Two of these hold a 17.3-inch panel module in a screen lid, one along each long edge; 6,000 a year.

The module is 398 mm long, 6 mm thick and weighs 570 g. It rests face down on a foam gasket that has to be squeezed evenly from 3 mm to 2 mm, or dust gets in. Datum: the middle of the module's long edge, on its back face.

Two tapped M3 studs, 5 mm in diameter, stand 3.0 mm outside that edge, 140 mm to either side of the middle. Their tops are level with the module's back once the foam is squeezed. The lid's cover is 11.5 mm above the datum. On one edge a circuit board begins 20.9 mm outside the module. Only the outer 8 mm or so of the module's back may be pressed.

Even pressure between two screws 280 mm apart is a question of stiffness. A flat strip of 1 mm steel would bow in the middle and let the foam rise there. So I fold one edge up 9 mm: the angle section is about a hundred times as stiff as the strip alone, and still clears the cover by 2.5 mm.

The fold is on the outside, 11.5 mm from the module's edge, short of the circuit board. The flat part laps 7 mm over the module's back, within the permitted rim. The clamp is 300 long, 10 mm past each screw.

Since the studs are level with the module's back, the screws tighten onto the studs. The foam is squeezed to 2 mm however hard they are driven, and the panel isn't bent.

The holes are 3.5 for M3. Material is DC01 steel, blanked and bent once, then zinc plated. Both edges take the same piece, turned round.

The part in CadQuery (millimetres):

```python
"""LCD clamp. Holds one long edge of the panel on its gasket

The origin lies midway between the two studs, level with their tops: 3 mm outside the datum on the module's edge.
y points outward from the module, z toward the lid's cover.
"""

import cadquery as cq

THIN = 1
CLAMP_POSTS = (-140, 140)

clamp = (
    cq.Workplane("YZ")
    .moveTo(-10, 0)
    .lineTo(8.5 - 2 * THIN, 0)
    .tangentArcPoint((8.5, 2 * THIN), relative=False)
    .lineTo(8.5, 9)
    .lineTo(8.5 - THIN, 9)
    .lineTo(8.5 - THIN, 2 * THIN)
    .tangentArcPoint((8.5 - 2 * THIN, THIN), relative=False)
    .lineTo(-10, THIN)
    .close()
    .extrude(300 / 2, both=True)
)

posts = (
    cq.Workplane("XY")
    .pushPoints([(x, 0) for x in CLAMP_POSTS])
    .circle(3.5 / 2)
    .extrude(THIN)
)

result = clamp.cut(posts)
```
